Shaft for a 400 W motor, 200,000 a year. Distances in mm run rearward from the mounting face.

- **Output end:** 14 h6, from −30, free for 24; takes a 5 × 5 × 18 key, 3 deep, and an M4 thread 15 deep
- **Lip seal:** for a 15 mm shaft, −4.5 to −0.5
- **Front ball bearing:** bore 15, inner ring 21.4 outside, 3.5 to 14.5; fitted from the front, it locates the shaft both ways
- **Rotor core with end plates:** bore 16, 22.5 to 75.5; pressed on from the rear
- **Rear bearing:** bore 10, 89.5 to 97.5; free to slide in its housing
- **Sensor hub:** bore 6, from 103; an M3 set screw bears at 106.5, a quarter turn from the key, and must clock it

Loads: 196 N across at −20, 68 N along either way, 3.82 N m peak, 5,000 rpm. Behind the hub, space ends at 114.

Everything slides on from one end or the other, so the diameters step down both ways from a 19 mm collar. The collar stops the front bearing at 14.5 and the core at 22.5, and touches only the bearing's inner ring.

In front, a circlip groove, 14.3 mm at its root, holds the bearing against the collar. The seal's track is 14.95 mm, not 15, so the bearing passes without scoring it and grips only on its 15.01 mm seat. Behind, a 14 mm neck lets the core reach its 16.08 mm seat. The rear journal is 10.01 mm and the stub 5.98, with a flat 0.5 deep for the set screw.

The worst bending section is the 14.5 mm relief under the front bearing's rear edge: 67 N × 80 mm = 5.4 N m, or 18 MPa. C45 is ample. The shaft is turned from bar, its keyway and flat are milled, and the fits are ground between centres; reliefs at the shoulders give the wheel room to run out.

CAD program (CadQuery, mm):

```python
"""Shaft."""

import math
import cadquery as cq

SHAFT_D, SHAFT_OUT, SHAFT_USABLE = 14, 30, 24
KEY_W = 5
KEYWAY_L = 20
KEYWAY_DEPTH = 3
TIP_THREAD, TIP_DEPTH, TIP_SINK_D = 4, 15, 5.6
REAR_Z = 93.5
TAP_DRILL = {2.5: 2.05, 3: 2.5, 4: 3.3}
LEAD, BREAK = 0.5, 0.3  # lead-in chamfers, broken edges
SHRINK = 0.08
BEARING_GRIP = 0.01
SPIGOT_L = 4
SEAL_TRACK_D = 14.95  # 15 h11 to DIN 3760: the front bearing slides over it to its seat without scoring it
FRONT_BEARING, FRONT_BEARING_Z = (15, 35, 11, 21.4), 3.5  # 6202, locating
REAR_BEARING, REAR_BEARING_Z = (10, 26, 8, 15.1), REAR_Z - SPIGOT_L  # 6000, floating; it passes through the stator
RETAINER_Z = FRONT_BEARING_Z + FRONT_BEARING[2]
CLIP_GROOVE_D = 14.3
CLIP_GROOVE_W = 1.1
STACK_Z = 24
STACK_L = 50
CORE_BORE = 16
END_PLATE_T = 1.5
COLLAR_D, NECK_D, STUB_D, STUB_Z, SHAFT_END_Z = 19, 14, 6, 99.5, 111
RELIEF_W, RELIEF_DEPTH, STUB_PLAY = 1.1, 0.25, 0.02
FLAT_DEPTH, FLAT_L, FLAT_RUN_OUT = 0.5, 6.5, 2  # a quarter turn from the keyway


def tan(degrees):
    return math.tan(math.radians(degrees))


def turned(*points):
    """A polygon of (radius, z) points, revolved about z."""
    return cq.Workplane("XZ").polyline(points).close().revolve(360, (0, 0, 0), (0, 1, 0))


def tapped_hole(size, tap_depth, drill_depth):
    """A blind thread that runs from z = 0 toward -z."""
    core = TAP_DRILL[size] / 2
    point = core / tan(59)
    return turned((0, 0), (size / 2, 0), (size / 2, -tap_depth), (core, -tap_depth), (core, -drill_depth), (0, -drill_depth - point))


FRONT_JOURNAL_D, REAR_JOURNAL_D = FRONT_BEARING[0] + BEARING_GRIP, REAR_BEARING[0] + BEARING_GRIP  # k6
CORE_SEAT_D, COLLAR_Z, CORE_END_Z = CORE_BORE + SHRINK, STACK_Z - END_PLATE_T, STACK_Z + STACK_L + END_PLATE_T + 0.5  # knurled
CLIP_GROOVE_Z = FRONT_BEARING_Z - CLIP_GROOVE_W
SHAFT_FRONT = [(SHAFT_D / 2 - LEAD, -SHAFT_OUT), (SHAFT_D / 2, LEAD - SHAFT_OUT), (SHAFT_D / 2, SHAFT_USABLE - SHAFT_OUT), (SEAL_TRACK_D / 2, SHAFT_USABLE - SHAFT_OUT + 1),
               (SEAL_TRACK_D / 2, CLIP_GROOVE_Z), (FRONT_JOURNAL_D / 2, FRONT_BEARING_Z),
               (FRONT_JOURNAL_D / 2, RETAINER_Z), (COLLAR_D / 2 - BREAK, RETAINER_Z), (COLLAR_D / 2, RETAINER_Z + BREAK), (COLLAR_D / 2, COLLAR_Z)]
STUB_R = (STUB_D - STUB_PLAY) / 2
SHAFT_REAR = [(STUB_R - BREAK, SHAFT_END_Z), (STUB_R, SHAFT_END_Z - BREAK), (STUB_R, STUB_Z), (REAR_JOURNAL_D / 2 - LEAD, STUB_Z), (REAR_JOURNAL_D / 2, STUB_Z - LEAD),
              (REAR_JOURNAL_D / 2, REAR_BEARING_Z), (NECK_D / 2 - BREAK, REAR_BEARING_Z), (NECK_D / 2, REAR_BEARING_Z - BREAK), (NECK_D / 2, CORE_END_Z + 2),
              (CORE_SEAT_D / 2, CORE_END_Z), (CORE_SEAT_D / 2, COLLAR_Z)]
SHAFT_GROOVES = [(CLIP_GROOVE_D, CLIP_GROOVE_Z, CLIP_GROOVE_W), (FRONT_BEARING[0] - 2 * RELIEF_DEPTH, RETAINER_Z - RELIEF_W, RELIEF_W),
                 (REAR_BEARING[0] - 2 * RELIEF_DEPTH, REAR_BEARING_Z, RELIEF_W), (STUB_D - 2 * RELIEF_DEPTH, STUB_Z, RELIEF_W)]
KEYWAY_W = KEY_W - 0.03  # P9: the key is driven in
TIP_DRILL_DEPTH, STUB_SINK_D, FLAT_X = TIP_DEPTH + 3, 2.4, STUB_D / 2 - FLAT_DEPTH

tip_thread = tapped_hole(TIP_THREAD, TIP_DEPTH, TIP_DRILL_DEPTH).rotate((0, 0, 0), (1, 0, 0), 180).translate((0, 0, -SHAFT_OUT))
shaft = turned((0, -SHAFT_OUT), *SHAFT_FRONT, *reversed(SHAFT_REAR), (0, SHAFT_END_Z))
for root, z, width in SHAFT_GROOVES:
    shaft = shaft.cut(turned((root / 2, z), (COLLAR_D, z), (COLLAR_D, z + width), (root / 2, z + width)))
keyway = (
    cq.Workplane("XZ")
    .workplane(offset=SHAFT_D / 2 - KEYWAY_DEPTH)
    .center(0, -SHAFT_OUT)
    .slot2D(2 * KEYWAY_L, KEYWAY_W, 90)
    .extrude(KEY_W)
)
# flat for the hub's set screw
flat = (
    cq.Workplane("XZ")
    .center(FLAT_X + FLAT_RUN_OUT, SHAFT_END_Z)
    .slot2D(2 * FLAT_L + 2 * FLAT_RUN_OUT, 2 * FLAT_RUN_OUT, 90)
    .extrude(STUB_D, both=True)
)
shaft = shaft.cut(keyway).cut(flat).cut(tip_thread)
# both ends have a 90 degree centre
for end, inward, sink in ((-SHAFT_OUT, 1, TIP_SINK_D), (SHAFT_END_Z, -1, STUB_SINK_D)):
    centre = cq.Solid.makeCone(sink / 2, 0, sink / 2, cq.Vector(0, 0, end), cq.Vector(0, 0, inward))
    shaft = shaft.cut(cq.Workplane(obj=centre))

result = shaft
```
